An emergency stop button on the side of a works cart sits in a sunken square box, and a frame is wanted to hold that box in the cart's 10 mm side plate and cover the gap round it. From the button's axis, the plate has a cut-out 98 mm square with R8 corners, and four M5 threads on a 109 mm square. The box is 92 mm square outside and 88 inside; its rim ends level with the plate's outer face. A hand striking the button may push with 500 N toward the plate. Rain and dust reach it. Eighty a year are needed.

The push is inward, so the frame should rest on the side plate and leave the screws unloaded. I make it 124 mm square, which overlaps the cut-out by 13 mm on every side.

Its opening is 88 mm square, flush with the inside of the box. The box's 2 mm rim then meets the back of the frame all round and can be welded there along its four sides, out of sight. A fillet of 2 mm leg fits the 3 mm gap between box and cut-out, but at the corners the cut-out's R8 leaves only 0.9 mm. The bead must therefore stop 5 mm short of each corner, or it would hold the frame off the plate.

Sheet of 2 mm DC01 matches the rim's thickness for that weld and stands little proud of the cart's side. It is laser-cut and powder coated after welding. Four 5.5 mm holes take the M5 screws, with 7.5 mm from their centres to the edge. The outer corners are R3.

The model, in build123d:

```python
"""Stop bezel."""

from build123d import *

SIDES = (-1, 1)
BEZEL = 124
BEZEL_SCREWS = 109
PAN = 92
SHEET = 2
CLEAR = {3: 3.2, 4: 4.5, 5: 5.5, 8: 9, 10: 11, 12: 13.5, 16: 17.5, 20: 22}


def corners(w, h):
    return [(i * w / 2, j * h / 2) for i in SIDES for j in SIDES]


def holes(d, points):
    """Round holes in the current sketch."""
    with Locations(*points):
        Circle(d / 2, mode=Mode.SUBTRACT)


BEZEL_HOLES = corners(BEZEL_SCREWS, BEZEL_SCREWS)

with BuildPart() as bezel:
    with BuildSketch():
        RectangleRounded(BEZEL, BEZEL, 3)
        RectangleRounded(PAN - 2 * SHEET, PAN - 2 * SHEET, 3, mode=Mode.SUBTRACT)
        holes(CLEAR[5], BEZEL_HOLES)
    extrude(amount=SHEET)

result = bezel.part
```
